The battery of a floating pool robot lies in a plastic box with a screwed lid. The seal between them must keep the box dry to IPX7, and again after the lid has been off for service.

- Groove in the box's rim: its inner edge is a rectangle 160 × 76 mm with 6 mm corners; it is 4.6 mm wide and 2 mm deep.
- The lid is flat, 2.8 mm thick, and closes hard on the rim.
- Ten small screws outside the groove pull it down, up to about 44 mm apart on the long sides and 52 mm round the corners. The lid must not bow between them.
- Warm, damp air and occasional pool water; years under load.
- 20,000 a year.

A thin lid with widely spaced screws asks for a soft seal, because a solid rubber cord would lift it between them. Closed-cell EPDM foam seals at low pressure, takes up hardly any water and stands the pool's chlorine.

It is 3 mm thick in a 2 mm groove. The lid stops on the rim, so the squeeze is always one third, however tight the screws are. That is enough to follow small waves in both mouldings.

Foam takes a set in years under load, though. If half of the 1 mm squeeze stays in it, the ring comes out 2.5 mm thick, and the lid then squeezes it by only a fifth. So a new ring goes in whenever the lid has been off for service.

The strip is 3.2 mm wide, centred in the 4.6 mm groove. The 0.7 mm on each side gives the foam somewhere to spread and makes it easy to lay in.

It is one closed ring, die cut from sheet in a single stroke. There is no joint to leak, and the corners follow the groove, so the ring lies flat without stretching.

The model, in CadQuery:

```python
"""Box gasket, uncompressed. z = 0 is its underside, on the groove's floor; y counts from the middle of the robot, so the ring's centre lies at y = -117."""

import cadquery as cq

SIDES = (-1, 1)
BOX_X = 80
BOX_AFT = -155
BOX_FORE = -79
BOX_R = 6
GROOVE = 4.6
GASKET_W = 3.2
GASKET_T = 3

GASKET = [(GROOVE + s * GASKET_W) / 2 for s in SIDES]


def plate(grow):
    """The box's rounded outline, moved outward by grow, as a plate of the gasket's thickness."""
    return (
        cq.Workplane("XY", origin=(0, (BOX_AFT + BOX_FORE) / 2, 0))
        .rect(2 * (BOX_X + grow), BOX_FORE - BOX_AFT + 2 * grow)
        .extrude(GASKET_T)
        .edges("|Z")
        .fillet(BOX_R + grow)
    )


gasket = plate(GASKET[1]).cut(plate(GASKET[0]))

result = gasket
```
